This part joins a post of a baggage cart's upright to the base. It stands in a flat pocket, 78 x 75 mm, and four M6 bolts come up from below at ±27 mm across and ±26 mm fore and aft of the pocket's middle, reaching 9.5 mm above its floor. The post, 25 mm wide and 44 mm deep, begins 17 mm above the floor with its centre 16 mm outboard; it has M8 threads 12.5 mm ahead of and behind its centre. A cable bush, 12 mm across, rises through to the post's centre. A passenger pushes the post forward with 150 N, 700 mm higher up. The same part should serve left and right; yearly need 6,000.

The M8 screws must enter the post from below, so the foot is a hollow box: 77 x 74 x 17 mm with a 6 mm top plate. The 8 mm screw heads hang inside with 3 mm to spare above the pocket's floor.

The push gives 105 N m. With the post heeling on its front edge, the rear M8 screw takes about 2.8 kN, which shears the plate round its head at 11 MPa. A rib runs fore and aft beside the post to stiffen the plate.

Four 13 mm bosses carry M6 threads 12.4 mm deep, and short ribs stand beside them. Die casting in A380 forms the walls, about 3.5 mm at the rim, the bosses and the cored holes for M8 screws and bush in one shot; only the M6 threads are cut. Holes are even fore and aft, so the foot turns round for the other side. It is powder coated.

The part in FreeCAD (millimetres):

```python
"""Foot."""

import math

import FreeCAD as App
import Part
from FreeCAD import Vector

FOOT_X, FOOT_W, FOOT_L, FOOT_Z, FOOT_TOP = 148.5, 77, 74, 195, 212
FOOT_BOLTS = [(x, y) for x in (-27, 27) for y in (-26, 26)]
PANEL_W = 354
POST_W = 25
PORT_Y = 12.5
POST_X = (PANEL_W - POST_W) / 2
BUSH_D = 12
TAP_DRILL = {4: 3.3, 5: 4.2, 6: 5, 8: 6.8}


def tan(degrees):
    return math.tan(math.radians(degrees))


def outline(x, y, width, length, r, z):
    """A closed rectangular wire centred on (x, y), with corners of radius r."""
    dx, dy = width / 2 - r, length / 2 - r
    corners = [Vector(x + i * dx, y + j * dy, z) for i, j in ((-1, -1), (1, -1), (1, 1), (-1, 1))]
    if not r:
        return Part.makePolygon([*corners, corners[0]])
    arcs = [Part.makeCircle(r, c, Vector(0, 0, 1), 180 + 90 * k, 270 + 90 * k) if k < 2
            else Part.makeCircle(r, c, Vector(0, 0, 1), 90 * k - 180, 90 * k - 90)
            for k, c in enumerate(corners)]
    edges = []
    for arc, following in zip(arcs, [*arcs[1:], arcs[0]]):
        edges += [arc, Part.makeLine(arc.Vertexes[-1].Point, following.Vertexes[0].Point)]
    return Part.Wire(edges)


def block(x, y, width, length, r, z0, z1, draft, edge=0):
    """The outline drawn from z0 to z1, narrowing by the draft; edge rounds its far end."""
    by = abs(z1 - z0) * tan(draft)
    far = outline(x, y, width - 2 * by, length - 2 * by, r - by if r else 0, z1)
    solid = Part.makeLoft([outline(x, y, width, length, r, z0), far], True, True)
    if edge:
        solid = solid.makeFillet(edge, [e for e in solid.Edges if abs(e.CenterOfMass.z - z1) < 1e-4])
    return solid


def peg(x, y, d, z0, z1, draft):
    """A round boss or pin from z0 to z1, narrowing by the draft."""
    high = abs(z1 - z0)
    return Part.makeCone(d / 2, d / 2 - high * tan(draft), high, Vector(x, y, z0), Vector(0, 0, z1 - z0))


def tapped(x, y, size, thread):
    """The tool for a tapped hole, driven up from z = 0; its depth counts to the drill's tip."""
    r = TAP_DRILL[size] / 2
    depth = thread + round(0.55 * size, 1)
    tap = Part.makeCylinder(size / 2, thread + 0.3, Vector(x, y, -0.3))
    bore = Part.makeCylinder(r, depth - 0.6 * r, Vector(x, y, 0))
    tip = Part.makeCone(r, 0, 0.6 * r, Vector(x, y, depth - 0.6 * r))
    return tap.fuse([bore, tip]).removeSplitter()


FOOT_H, FOOT_PLATE = FOOT_TOP - FOOT_Z, 6

foot = block(0, 0, FOOT_W, FOOT_L, 5, 0, FOOT_H, 1.5, 1)
foot = foot.cut(block(0, 0, FOOT_W - 7, FOOT_L - 7, 3, -1, FOOT_H - FOOT_PLATE, 2.5, 0.8))

bosses = [peg(x, y, 13, FOOT_H - 1, 0, 2) for x, y in FOOT_BOLTS]
ribs = [block(x, y * 1.2, 4, 8, 0, FOOT_H - 1, 0, 2) for x, y in FOOT_BOLTS]
ribs.append(block(-4, 0, 4, FOOT_L - 4, 0, FOOT_H - 1, 0, 2))
foot = foot.fuse(bosses).removeSplitter()
foot = foot.fuse(ribs).removeSplitter()

foot = foot.cut([peg(POST_X - FOOT_X, y, d, FOOT_H - FOOT_PLATE - 1, FOOT_H + 1, 1.5)
                 for y, d in ((-PORT_Y, 9.2), (0, BUSH_D + 0.6), (PORT_Y, 9.2))])
foot = foot.cut([tapped(x, y, 6, 12.4) for x, y in FOOT_BOLTS])

result = foot.removeSplitter()
Part.show(result)
```
